This part turns a toy robot's right thigh from a crank and passes the motion up to the waist, with 100,000 needed a year. It swings 8.5 degrees each way on a fixed 4 mm shaft; measured from that axis and outward from the robot's middle plane (mm), a 3.6 mm crank pin circles at a radius of 1.86 about a point 11 behind and 6.3 below, from 14.8 to 18 outward, and a fork 4.1 wide waits 30.5 above, around 16.5 outward, turning by up to 15 degrees. It passes through an 11.15 mm bearing in the pelvis wall, from 21.2 to 23.4, then drives the thigh without play in a tapering square socket that starts at 24.2, where it is 7.33 mm wide, and the thigh must be held on at its inner face at 33; a stalled motor puts about 0.8 N m on it in mid-stroke, and more near the ends.

The lever carries 0.8 N m in a space a few millimetres wide, so it is nylon with 30% glass, injection moulded along the shaft's axis.

The crank works in a closed slot, 3.75 mm wide, with a rim of about 2.3 mm round it. The slot is long enough for the 1.86 mm throw each way. The upper arm is 3 mm thick and narrows toward its tip. If the waist takes the whole torque, the tip sees 0.8/0.0305 = 26 N, which bends the arm with about 25 MPa. The material takes several times this, which leaves a reserve for a jam near the end of the stroke. The 4 mm tip is crowned, so that the close fork can turn on it.

An 11 mm hub runs in the pelvis. Beyond it a 7.4 mm square with 0.6 degrees of draft is pressed into the thigh's socket, and the taper takes up the play. A 7 mm stub passes 2.5 mm beyond the thigh's face for a push-on washer.

The part in OpenSCAD (millimetres):

```openscad
// Right hip lever.
// Its tapered square is pressed into the thigh; its tip runs in the waist's rocker. It has a closed slot for the crank.
// The origin lies on the shaft's axis in the robot's middle plane; z is outward and x forward. HIP and CRANK count x backward and y from the floor.

$fn = 96;
eps = 0.01;

WALL = 2.2;
RIB_DRAFT = 0.6;
PLAY = 0.15;
HIP = [0, 189];
THIGH_X = 42;
CROTCH_HALF = 23.4;
LEVER_X = 15;
LEVER_THICK = 3;
LEVER_TIP = 30.5;
LEVER_HUB = 11;
LEVER_KEY = 7.4;
TIP_D = 4;
LEVER_STUB = 7;  // the lever's end, which takes a push-on washer
HIP_BOSS = 9;  // from the thigh's middle to the face under that washer
HIP_SHAFT = 4;
THROW = 1.86;
CRANK_PIN = 3.6;
MODULE = 0.5;
PINION_TEETH = 10;
GEAR_TEETH = 38;
WAIST_WHEEL = [14, 194.3];
CRANK_ANGLE = 194.5;

centres = MODULE * (PINION_TEETH + GEAR_TEETH) / 2;
CRANK = WAIST_WHEEL + centres * [sin(CRANK_ANGLE), cos(CRANK_ANGLE)];

z0 = LEVER_X;
z1 = LEVER_X + LEVER_THICK;
r = LEVER_HUB / 2;
stub = LEVER_STUB / 2;
end = THIGH_X - HIP_BOSS + 2.5;

way = 180 - atan2(CRANK[1] - HIP[1], CRANK[0] - HIP[0]);
far = norm(CRANK - HIP);
slot = (CRANK_PIN + PLAY) / 2;
rim = 4.2;

// A rectangle with round corners that holds at z0 and narrows toward z1 by the draft (widens, if that is negative).
module pad(x0, x1, y0, y1, r, z0, z1, draft = RIB_DRAFT, bevel = 0) {
    top = r - (z1 - z0) * tan(draft);
    hull()
        for (x = [x0 + r, x1 - r], y = [y0 + r, y1 - r])
            translate([x, y, z0]) {
                cylinder(h = z1 - z0 - bevel, r1 = r, r2 = top);
                if (bevel > 0)
                    translate([0, 0, z1 - z0 - bevel])
                        cylinder(h = bevel, r1 = top, r2 = top - bevel);
            }
}

// A profile (radius, z) revolved about an upright axis.
module turned(profile) {
    rotate_extrude() polygon(profile);
}

module arm() {
    translate([0, 0, z0])
        linear_extrude(LEVER_THICK)
            polygon([
                [-r - 0.8, -1], [r + 0.8, -1],
                [1.4, LEVER_TIP - 3.5], [1.2, LEVER_TIP],
                [-1.2, LEVER_TIP], [-1.4, LEVER_TIP - 3.5]
            ]);
    // crowned, so that a close fork can turn on it
    translate([0, LEVER_TIP, 0])
        turned([
            [0, z0], [TIP_D / 2 - 0.4, z0], [TIP_D / 2, z0 + 1.2],
            [TIP_D / 2, z1 - 1.2], [TIP_D / 2 - 0.4, z1], [0, z1]
        ]);
}

module hub() {
    shoulder = CROTCH_HALF - WALL - 0.3;
    turned([
        [0, z0], [r + 1.5, z0], [r + 1.4, shoulder], [r + 0.03, shoulder],
        [r - 0.02, CROTCH_HALF + 0.6], [0, CROTCH_HALF + 0.6]
    ]);
    pad(-LEVER_KEY / 2, LEVER_KEY / 2, -LEVER_KEY / 2, LEVER_KEY / 2, 0.6,
        CROTCH_HALF, THIGH_X - 10.7, bevel = 0.1);
    turned([
        [0, CROTCH_HALF], [stub, CROTCH_HALF], [stub, end - 0.4],
        [stub - 0.4, end], [0, end]
    ]);
}

// The bore is closest at its inner end; further out, the thigh's outer half runs on the same shaft.
module bore() {
    bore_r = (HIP_SHAFT + 0.08) / 2;
    slope = tan(RIB_DRAFT);
    translate([0, 0, z0 - eps])
        cylinder(h = end - z0 + 2 * eps, r1 = bore_r - eps * slope, r2 = bore_r + (end - z0 + eps) * slope);
}

// The coring between the hub and its rim, from the face at z0.
module dish(inner, outer, z0, z1) {
    turned([
        [inner, z0 - eps], [outer, z0 - eps], [outer, z0],
        [outer - 0.1, z1], [inner + 0.1, z1], [inner, z0]
    ]);
}

difference() {
    union() {
        arm();
        hub();
        rotate([0, 0, way])
            pad(0, far + THROW + rim, -rim, rim, rim - 0.1, z0, z1 + 1.5);
    }
    rotate([0, 0, way])
        pad(far - THROW - slot - PLAY, far + THROW + slot + PLAY, -slot, slot, slot - 0.1,
            z0 - eps, z1 + 2, draft = -RIB_DRAFT);
    bore();
    dish(3.3, r - 0.3, z0, z0 + 4.5);
}
```
